- Carries a centrifuge door's two guides, its lifting cylinder and its lock.
- Datum: x right from the centre plane, y back from the front face, z up from the bench.
- Base: top z 50; M3 screws from below at x ±95.25, y 19.
- Deck: front edge y 22, z 174 to 182; M4 threads at x ±22 and ±66, z 178.
- Guides: on the front face, y 16, x ±92.5 to ±106.5, z 50 to 232; M3 at x ±102.6, z 63, 115, 167, 219.
- Door: back at y 14, rises to z 231.5.
- Cylinder behind: M3 at x 90 and 100, z 91 and 210; 43 N. Its 6 mm link at x 88 moves from z 114 to 187.
- Lock behind: 6 mm pin at x -89, z 163; M3 at x -95 and -83, z 171.
- Keep open: x ±83, up to z 155.6. The chamber's ring also passes through there, below z 84.
- Roof z 236. 200 a year.

Both guides must stay parallel over 182 mm, so one plate carries them, rather than two separate strips. It is milled from 6061, 6 mm thick to fill the space between guides and deck.

The plate is an arch, open at the bottom, because the chamber's ring passes through its plane. The opening is 168 mm wide and reaches up to z 156. The legs stand on the base and the upper part is screwed to the deck's edge, so the frame is held at both heights.

The deck screws are countersunk. The door passes 2 mm in front of them, and raised heads would catch it.

An 8 mm slot beside the opening, from z 107 to 194, gives the link 1 mm each side and 4 mm beyond each end of its travel. That still leaves 14.5 mm of leg for the guide screws. A 6.2 mm hole steadies the lock pin close to the door.

The model, in CadQuery:

```python
"""Door frame."""

import cadquery as cq

SIDES = (1, -1)
PLINTH = 42
PLATE = 8
FLOOR = PLINTH + PLATE
WINDOW_X = 83
WINDOW_Z = (86.6, 155.6)
DECK = 174
DOOR_LIFT = 73
BOLT_X = -89
BOLT_Z = 163
BOLT_D = 6
OPENING = WINDOW_X + 1
GUIDE_Z = (FLOOR, 232)
FRAME_Y, FRAME_X = (16, 22), 106.5
RAM_X = 95
RAM_Z = (97, 131)
LINK_X = 88
LINK_Z = sum(RAM_Z) / 2


def both(points):
    return [(s * x, y) for s in SIDES for x, y in points]


# Screw positions, (x, z) on the front face and (x, y) under the feet
FRAME_SCREWS = both([(x, DECK + PLATE / 2) for x in (22, 66)])
FOOT_SCREWS = both([((OPENING + FRAME_X) / 2, sum(FRAME_Y) / 2)])
GUIDE_SCREWS = both([(102.6, sum(GUIDE_Z) / 2 + k * 52) for k in (-1.5, -0.5, 0.5, 1.5)])
RAM_SCREWS = [(RAM_X + s * 5, z) for s in SIDES for z in (RAM_Z[0] - 6, RAM_Z[1] + DOOR_LIFT + 6)]
BOLT_SCREWS = [(BOLT_X + s * 6, BOLT_Z + 8) for s in SIDES]

LINTEL, LINK_SLOT = WINDOW_Z[1] + 0.4, (LINK_Z - 7, LINK_Z + DOOR_LIFT + 7)
FRAME_OUTLINE = [
    (-FRAME_X, FLOOR),
    (-OPENING, FLOOR),
    (-OPENING, LINTEL),
    (OPENING, LINTEL),
    (OPENING, LINK_SLOT[1]),
    (LINK_X + 4, LINK_SLOT[1]),
    (LINK_X + 4, LINK_SLOT[0]),
    (OPENING, LINK_SLOT[0]),
    (OPENING, FLOOR),
    (FRAME_X, FLOOR),
    (FRAME_X, GUIDE_Z[1]),
    (-FRAME_X, GUIDE_Z[1]),
]

# The frame, with all corners rounded except those at the feet
frame = (
    cq.Workplane("XZ", origin=(0, FRAME_Y[0], 0))
    .polyline(FRAME_OUTLINE)
    .close()
    .extrude(-(FRAME_Y[1] - FRAME_Y[0]))
    .edges("|Y")
    .edges("not <Z")
    .fillet(3)
)

# Holes through the front face
frame = (
    frame.pushPoints([(BOLT_X, BOLT_Z)])
    .hole(BOLT_D + 0.2)
    .pushPoints(FRAME_SCREWS)
    .cskHole(4.5, 2 * 1.12 * 4, 90)
    .pushPoints(GUIDE_SCREWS + RAM_SCREWS + BOLT_SCREWS)
    .hole(3)
)

# Tapped holes in the feet, for screws that come up through the plinth
foot_holes = (
    cq.Workplane("XY", origin=(0, 0, PLINTH))
    .pushPoints(FOOT_SCREWS)
    .circle(3 / 2)
    .extrude(16 + 2.5)
)

result = frame.cut(foot_holes)
```
